This body hangs on the end of a robot's forearm, is held level by a rod, and carries the drive that turns the gripper. Datum: the pivot axis, at the middle of the forearm's tip.

- Forearm tip: 82 wide, 43 in radius. Its shaft is 38 where it sits in this body, and has a 66 flange that is screwed to the near side with four M5 on a 52 circle.
- Tool axis vertical, 170 forward. The reducer bolts up against a face 80 below the pivot, with twelve M6 on a 131 circle.
- A round plate, 116 across, rises from the reducer through that face. Its rim, 145 across and 6 thick, is clamped between reducer and face. A motor with an 80 flange goes onto it from above.
- Levelling rod: its pin is 280 forward and 175 up. The rod's eye is 44 wide and centred 112 to the far side. The pin has a 32 shank and a 60 flange with four M5 on a 46 circle, and takes up to 4 kN.
- Motor guard, on the near side: two M5, 175 and 225 forward and 25 below the pivot. A plugged G1/4 port lies between them, 200 forward and 5 below.
- Cable clips: an M5 on the near side, 68 forward and 16 up, and an M5 in the floor's edge at the fork, 69 below and 10 to the far side.
- Gauge hole for the gripper's zero: 10 across, through the floor, 80 from the tool axis and 30 degrees from straight back toward the far side.
- Front: four M6 that stay free, 29 to either side, 4 above and 28 below the pivot.
- Carton and gripper: 75 kg.
- Keep it light; 200 needed yearly.

Everything here hangs at the end of the arm, so the body is aluminium A356, sand-cast and aged to T6. Casting joins a fork, a motor bay and an offset horn in one piece, with no joints between them to shift.

The fork is 92 wide inside, which leaves the forearm's tip 5 a side, and 170 over its ears. The bay is open on top, so the motor drops straight in. Walls are 11. The floor is 22 thick, because the M6 threads run 16 deep from below.

Only the far wall rises into a horn, since the rod runs on that side. Its boss is 37 thick and ends 5 short of the rod's eye. The pin's flange is sunk 8 into the inner face. A recess between two ribs lightens the horn while the ribs carry the rod's pull down to floor and fork.

The part in build123d (millimetres):

```python
"""Wrist housing. Z is the pivot axis, with the origin midway in the fork; Y points up, -X forward and -Z to the far side."""

import functools
import math
from collections import defaultdict
from build123d import *

FRONT_LEVEL, FRONT_LEVEL_ANGLE = 330, 148
TOOL_AHEAD, WRIST_FLOOR = 170, -80
DRAFT, STOCK, BLEND = 1.5, 3, 3  # of the castings; the foundry delivers those of A356 solution treated and aged to T6
THREAD = {3: (0.5, 2.5, 3.4, 5.5, 2.5), 4: (0.7, 3.3, 4.5, 7, 3), 5: (0.8, 4.2, 5.5, 8.5, 4), 6: (1, 5, 6.6, 10, 5), 8: (1.25, 6.8, 9, 13, 6),
          10: (1.5, 8.5, 11, 16, 8), 12: (1.75, 10.2, 13.5, 18, 10), 16: (2, 14, 17.5, 24, 14)}
G18, G14, G38 = 9.728, 13.157, 16.662  # ISO 228 pipe threads
PIPE = {G18: (0.907, 8.8), G14: (1.337, 11.8), G38: (1.337, 15)}
GAUGE = 10  # holes that a gauge pin finds in line when an axis stands at its zero
BOSS_R = 40
TIP_R = 43
WRIST_FRONT, WRIST_HALF, WRIST_WALL, WRIST_FLOOR_T, WRIST_RIM, WRIST_GAP, HORN, HORN_RIBS = -271, 85, 11, 22, 32, 46, (-85, -48), -56
HORN_RECESS = [(-252, -57, 12), (-80, -57, 12), (-80, 68, 12), (-252, 150, 12)]  # between the horn's two ribs
WRIST_PADS, WRIST_PAD_X, WRIST_PAD_Y = (-29, 29), -276, (-28, 4)
GUARD_X = -200
GUARD_SCREWS = [(-25, -25), (25, -25)]
GUARD_PORT = (0, -5)
WRIST_CLAMP, WRIST_FORK, FLOOR_STOCK = (-68, 16), -85, 5
PIN_FLANGE_T = 8
LIGHT_PIN, HEAVY_PIN = (60, 32, 46), (66, 38, 52)  # flange, shank and screw circle
TOOL_CASE_PCD = 131
TOOL_PLATE_D = 116
FLANGE_D = 160
TOOL_MARK_ANGLE = 120  # a notch in the flange's rim lies under a gauge hole in the wrist's floor
FLIP = Rot(180, 0, 0)
HANG = (Align.CENTER, Align.CENTER, Align.MAX)
CUT = Mode.SUBTRACT


def polar(radius, angle):
    return radius * math.cos(math.radians(angle)), radius * math.sin(math.radians(angle))


def at(points, z=0, turn=Location()):
    return [Pos(x, y, z) * turn for x, y in points]


def ring(pcd, count, first=0, centre=(0, 0)):
    return [(centre[0] + x, centre[1] + y) for x, y in (polar(pcd / 2, first + 360 * k / count) for k in range(count))]


def face_of(point, out, x_dir):
    """A place on a face: Z points out of it."""
    return Location(Plane(point, x_dir, out))


def outline(points):
    """A face through corners (x, y), or (x, y, radius) where they are rounded."""
    face = Face(Wire.make_polygon([p[:2] for p in points]))
    for p in points:
        if len(p) > 2:
            face = face.fillet_2d(p[2], [face.vertices().sort_by_distance((p[0], p[1], 0))[0]])
    return face


def panel(width, height, radius=0, centre=(0, 0)):
    corners = [(centre[0] + i * width / 2, centre[1] + j * height / 2) for i, j in ((-1, -1), (1, -1), (1, 1), (-1, 1))]
    return outline([(*p, radius) if radius else p for p in corners])


def belt(circles):
    """The face inside a belt laid anticlockwise round circles (x, y, radius)."""
    pairs = list(zip(circles, circles[1:] + circles[:1]))
    normals = [math.degrees(math.atan2(b[1] - a[1], b[0] - a[0]) - math.acos((a[2] - b[2]) / math.dist(a[:2], b[:2]))) for a, b in pairs]
    on = lambda circle, angle: Vector(circle[:2]) + Vector(polar(circle[2], angle))
    edges = []
    for k, (a, b) in enumerate(pairs):
        start, wrap = normals[k - 1], (normals[k] - normals[k - 1]) % 360
        edges += [Edge.make_three_point_arc(on(a, start), on(a, start + wrap / 2), on(a, start + wrap)), Edge.make_line(on(a, normals[k]), on(b, normals[k]))]
    return Face(Wire(edges))


def disc(diameter, centre=(0, 0)):
    return Pos(*centre) * Face(Wire.make_circle(diameter / 2))


def prism(face, start, end, plane=Plane.XY, taper=0, mode=Mode.ADD):
    """Extrudes a face from one height over the plane to another, narrowing by taper."""
    way = plane.z_dir * math.copysign(1, end - start)
    face = plane.offset(start) * face
    return extrude(face if face.normal_at().dot(way) > 0 else -face, abs(end - start), dir=way, taper=taper, mode=mode)


def drafted(face, parting, low, high, plane=Plane.XY, mode=Mode.ADD):
    """A cast prism that narrows both ways from its parting."""
    halves = [prism(face, parting, end, plane, DRAFT, Mode.PRIVATE) for end in (low, high)]
    return add(halves[0] + halves[1], mode=mode)


def creases(shape, inside):
    """A shape's sharp inside corners, or its sharp outside edges."""
    sides = defaultdict(list)
    for face in shape.faces():
        for edge in face.edges():
            sides[edge].append(face.normal_at(edge @ 0.5))
    return [edge for edge, normals in sides.items() if len(normals) == 2 and normals[0].cross(normals[1]).dot(edge % 0.5) * (-1 if inside else 1) > 0.1]


def blend(part, radius=BLEND):
    """Rounds a casting's inside corners."""
    fillet(creases(part, True), radius)


def rounded(shape, radius):
    return shape.fillet(radius, creases(shape, False))


def pad(face, start, end, radius, plane=Plane.XY, taper=DRAFT):
    """A drafted prism with round edges: a lug to be cast on, or the sand of a pocket."""
    return rounded(prism(face, start, end, plane, taper, Mode.PRIVATE), radius)


def cast_on(casting, shape, radius=BLEND):
    """Joins a shape to a casting, with a fillet all round its root."""
    add(shape)
    blend(casting.part, radius)


def cast_in(core, shape, radius=BLEND):
    """Takes a shape out of a core, so that it stands inside the casting with a fillet all round its root."""
    before = set(creases(core.part, False))
    add(shape, mode=CUT)
    fillet([edge for edge in creases(core.part, False) if edge not in before], radius)


def chamfered(profile):
    """The corners (diameter, z) of a turned profile; a third number is a chamfer at that corner."""
    corners = []
    for k, (d, z, *size) in enumerate(profile):
        here = Vector(d / 2, z)
        for other in (profile[k - 1], profile[(k + 1) % len(profile)]) if size else ():
            point = here + (Vector(other[0] / 2, other[1]) - here).normalized() * size[0]
            corners.append((2 * point.X, point.Y))
        corners += [] if size else [(d, z)]
    return corners


def turned(profile, place=Location(), mode=Mode.ADD):
    section = Face(Wire.make_polygon([(d / 2, 0, z) for d, z in chamfered(profile)]))
    return add(place * revolve(section, Axis.Z, mode=Mode.PRIVATE), mode=mode)


def holes(places, diameter, depth):
    with Locations(*places):
        Cylinder(diameter / 2, depth, align=HANG, mode=CUT)


def stepped(places, wide, sunk, narrow, depth):
    cutter = turned([(0, 0), (wide, 0), (wide, -sunk), (narrow, -sunk), (narrow, -depth), (0, -depth)], mode=Mode.PRIVATE)
    add([place * cutter for place in places], mode=CUT)


def tapped(places, size, depth):
    """Blind threads, drilled three pitches deeper."""
    pitch, core = (THREAD.get(size) or PIPE[size])[:2]
    stepped(places, size, depth, core, depth + 3 * pitch)


def seat(place, diameter, depth, lead=1):
    """A bore with a lead-in chamfer."""
    turned([(0, 0), (diameter + 2 * lead, 0), (diameter, -lead), (diameter, -depth), (0, -depth)], place, CUT)


FRONT_PIN = polar(FRONT_LEVEL, FRONT_LEVEL_ANGLE)


def pin_screws(size):
    return ring(size[2], 4, 45)


def pin_seat(place, sunk=0, through=40, size=LIGHT_PIN):
    """The bore and screw holes of a flanged pin, whose flange lies sunk below this face."""
    if sunk:
        holes([place], size[0] + 1, sunk)
    seat(place * Pos(0, 0, -sunk), size[1], through - sunk, 0.5)
    tapped([place * p for p in at(pin_screws(size), -sunk)], 5, 14)


WRIST_BOTTOM = face_of((-TOOL_AHEAD, WRIST_FLOOR, 0), (0, -1, 0), (0, 0, 1))
WRIST_PAD_HOLES = [face_of((WRIST_PAD_X, y, z), (-1, 0, 0), (0, 1, 0)) for z in WRIST_PADS for y in WRIST_PAD_Y]
GUARD, FLOOR_CLIP = Pos(GUARD_X, 0, WRIST_HALF), face_of((WRIST_FORK, WRIST_FLOOR + WRIST_FLOOR_T / 2, -10), (1, 0, 0), (0, 1, 0))
WRIST_TOOLING = [(x, 46) for x in (-228, -170, -112)]  # in the far wall; they hold it for machining
TOOL_CASE_SCREWS, TOOL_MARK = ring(TOOL_CASE_PCD, 12, 15), polar(FLANGE_D / 2, -TOOL_MARK_ANGLE)


@functools.cache
def wrist_skin():
    (hx, hy), low, front = FRONT_PIN, WRIST_FLOOR - FLOOR_STOCK, WRIST_FRONT
    side = belt([(0, 0, TIP_R + 3), (hx + 6, hy - 4, 26), (front - 30, low + 6, 6), (-80, low + 30, 30)])
    with BuildPart() as skin:
        drafted((side - outline([(front, -100), (front, 75, 200), (hx - 26, hy), (-400, hy), (-400, -100)])).face(), 0, -WRIST_HALF, WRIST_HALF)
        for face, radius in zip(skin.faces().filter_by(Plane.XY).sort_by(Axis.Z), (12, 30)):
            fillet(face.edges().sort_by_distance((front, 0, 0))[0], radius)
        cast_on(skin, prism(disc(2 * BOSS_R + 4, FRONT_PIN), HORN[1] + 12, HORN[0] - 8, taper=DRAFT, mode=Mode.PRIVATE), 6)
        prism(panel(200, 200, centre=FRONT_PIN), HORN[0], -120, mode=CUT)
        for z in WRIST_PADS:
            cast_on(skin, prism(belt([(y, z, 9) for y in WRIST_PAD_Y]), front + 4, WRIST_PAD_X, Plane.YZ, mode=Mode.PRIVATE))
    return skin.part


@functools.cache
def wrist_room():
    """The core: what lies over the rim, the room for the motor, the recess in the horn, and the fork."""
    near, front, floor = WRIST_HALF - WRIST_WALL, WRIST_FRONT + WRIST_WALL + 1, WRIST_FLOOR + WRIST_FLOOR_T
    with BuildPart() as room:
        prism(outline([(WRIST_RIM - 1, 100), (WRIST_RIM + 1, 25, 70), (112, HORN_RIBS - 1, 60), (250, HORN_RIBS - 1), (250, 100)]), -350, 60, Plane.YZ)
        cast_in(room, prism(disc(2 * BOSS_R, FRONT_PIN), HORN[0], HORN[1] + STOCK, mode=Mode.PRIVATE), 6)
        prism(outline([(-200, 0), (70, 0), (70, TIP_R + 4), (-20, TIP_R + 4, 100), (-130, WRIST_RIM - 1)]), 0, 110, taper=DRAFT, mode=CUT)  # the rim rises to the near ear
        add(pad(outline([(-40, 40), (-95, near, 20), (front, near, 19), (front, HORN_RIBS, 8), (-75, HORN_RIBS, 20), (-35, -40)]), -floor, -138, 6, Plane.XZ, 0))
        add(pad(outline(HORN_RECESS), -30, -near, 6))
        prism(panel(-2 * WRIST_FORK, 2 * WRIST_GAP, 10), 100, -130, Plane.XZ)
    return room.part


with BuildPart() as wrist:
    add(wrist_skin())
    add(wrist_room(), mode=CUT)
    prism(panel(400, 200, centre=(-130, 0)), -WRIST_FLOOR, 100, Plane.XZ, mode=CUT)
    prism(disc(2 * BOSS_R + 2, FRONT_PIN), HORN[1], 0, mode=CUT)
    seat(WRIST_BOTTOM, TOOL_PLATE_D, WRIST_FLOOR_T + 2)
    tapped([FLOOR_CLIP], 5, 8)
    tapped([WRIST_BOTTOM * p for p in at(TOOL_CASE_SCREWS)], 6, 16)
    holes([WRIST_BOTTOM * Pos(*TOOL_MARK)], GAUGE, WRIST_FLOOR_T)
    seat(Pos(0, 0, WRIST_HALF), HEAVY_PIN[1], 2 * WRIST_HALF)
    tapped(at(pin_screws(HEAVY_PIN), WRIST_HALF), 5, 14)
    pin_seat(Pos(*FRONT_PIN, HORN[1]), PIN_FLANGE_T)
    holes([GUARD * p for p in at(GUARD_SCREWS)], 5, WRIST_WALL)
    holes([GUARD * Pos(*GUARD_PORT)], G14, WRIST_WALL)
    tapped([Pos(*WRIST_CLAMP, WRIST_HALF)], 5, 12)
    holes(WRIST_PAD_HOLES, 6, WRIST_WALL + 6)
    holes(at(WRIST_TOOLING, -WRIST_HALF, FLIP), 6.6, WRIST_WALL + 2)

result = wrist.part
```
